- Cover of a vacuum robot's dustbin. The bin is also carried by it.
- Bin mouth: 160 × 98 mm, with a flange of 168 × 106 mm and 24 mm corners.
- A foam gasket, 3 mm thick, is glued under the cover and seals on the flange. Two threaded M4 bosses, 188 mm apart on the long middle line, stand 2 mm above the flange, on ears 14 mm wide that reach out from its short sides.
- Inside, a filter ends 14 mm below the flange.
- Handle: a bought bow with M4 threads 96 mm apart.
- Loads: up to 15 kPa of suction under it; about 20 N when carried.
- Opened daily, without tools, by people in gloves.
- Dust, and rinsing under a tap. 3,000 a year.

Suction is the real load: 0.015 × 160 × 98 = 235 N pressing the cover down, against 20 N when it is carried. A plain 2.4 mm plate would sag between the long sides and open the seal. Three ribs, 1.8 mm thick and 7 mm deep, cross the short way. Over a 40 mm strip they make the plate about seven times stiffer, for little plastic. They end 9 mm above the filter.

A skirt, 7 mm deep, drops over the bin's flange with 0.4 mm of play. It finds the seat by feel and covers the gasket's edge.

An ear at each end takes a thumb screw, and lands on the bin's boss. The gasket is therefore squeezed from 3 to 2 mm, however hard the screw is turned. The handle's holes lie on the same line as the ears. The lid is moulded in ABS, parted under its plate, and has no undercuts.

CAD program (build123d, mm):

```python
"""Tub lid. Its skirt goes over the dustbin's mouth, two thumb screws hold it, and its handle carries the bin.
z = 0 is the underside of its plate, 2 mm above the bin's flange."""

import math
from build123d import *

TUB_WALL = 2.4
TUB_FLANGE = 4
LID_SKIRT = 7
BIN_SIZE = (160, 98, 184, 20)
LID_EARS = 188
EAR_W = 14
HANDLE_L = 96
UP = (0, 0, 1)
HERE = Location()


def tan(angle):
    return math.tan(math.radians(angle))


def seat(at, way, x=None):
    """A place at a point, with its z axis along way; a screw's head faces that way."""
    return Plane(at, x_dir=x, z_dir=way).location


def grid(x, y, z, way=UP):
    """Places at the corners of a rectangle, or at the ends of a line if one size is 0."""
    return [seat((u, v, z), way) for u in sorted({-x / 2, x / 2}) for v in sorted({-y / 2, y / 2})]


def rod(place, d, z0, z1, draft=0):
    """A round bar along a place's z axis, d across at z0, which narrows by draft toward z1."""
    start = Plane(place * Location((0, 0, z0), (0 if z1 > z0 else 180, 0, 0)))
    length = abs(z1 - z0)
    return Solid.make_cone(d / 2, d / 2 - length * tan(draft), length, start) if draft else Solid.make_cylinder(d / 2, length, start)


def holes(places, d, depth=12):
    """Holes along the screws at those places."""
    return [rod(place, d, 0.5, -depth) for place in places]


def outline(points):
    """A face through (x, y) corners; a third number rounds that corner."""
    face = Face(Wire.make_polygon([p[:2] for p in points]))
    for x, y, r in (p for p in points if len(p) == 3):
        face = face.fillet_2d(r, [face.vertices().sort_by_distance((x, y, 0))[0]])
    return face


def rectangle(x, y, r):
    return [(x[0], y[0], r), (x[1], y[0], r), (x[1], y[1], r), (x[0], y[1], r)]


def prism(plane, points, z0, z1):
    """An outline on a plane, drawn out from z0 to z1 along its normal."""
    return Solid.extrude(plane.offset(z0) * outline(points), plane.z_dir * (z1 - z0))


def rounded(w, h, r):
    return outline(rectangle((-w / 2, w / 2), (-h / 2, h / 2), r)).outer_wire()


def taper(place, *rows):
    """A straight loft through rounded rectangles (z, width, height, corner radius) on a place."""
    return Solid.make_loft([place * Pos(0, 0, z) * rounded(w, h, r) for z, w, h, r in rows], ruled=True)


def tub(place, w, h, r, z0, z1, draft=0):
    """A rounded box, w x h at z0, which narrows by draft toward z1."""
    less = abs(z1 - z0) * tan(draft)
    return taper(place, (z0, w, h, r), (z1, w - 2 * less, h - 2 * less, r - less))


def lid_ears(place, z0, z1):
    """An ear on each short side of a tub's mouth."""
    inner, tip = BIN_SIZE[0] / 2, (LID_EARS + EAR_W) / 2
    return [prism(Plane(place), [(side * inner, -EAR_W / 2), (side * tip, -EAR_W / 2, EAR_W / 2 - 1), (side * tip, EAR_W / 2, EAR_W / 2 - 1), (side * inner, EAR_W / 2)], z0, z1) for side in (1, -1)]


(w, l, _, r), t = BIN_SIZE, TUB_WALL
size = lambda grow: (w + 2 * grow, l + 2 * grow, r + grow)
inner, outer = TUB_FLANGE + 0.4, TUB_FLANGE + 2.6
with BuildPart() as lid:
    add(tub(HERE, *size(outer), 0, -LID_SKIRT, 1))
    add([tub(HERE, *size(inner), 0, -LID_SKIRT, -1), tub(HERE, LID_EARS, EAR_W + 3, 1, 0, -LID_SKIRT, -3)], mode=Mode.SUBTRACT)
    add([tub(HERE, *size(outer), 0, t, 1), *lid_ears(HERE, 0, t)])
    add([tub(Pos(x, 0), 1.8, l - 16, 0.5, 0, -LID_SKIRT, 1) for x in (-40, 0, 40)])  # ribs against the suction
    add(holes(grid(LID_EARS, 0, t) + grid(HANDLE_L, 0, t), 4.5), mode=Mode.SUBTRACT)

result = lid.part
```
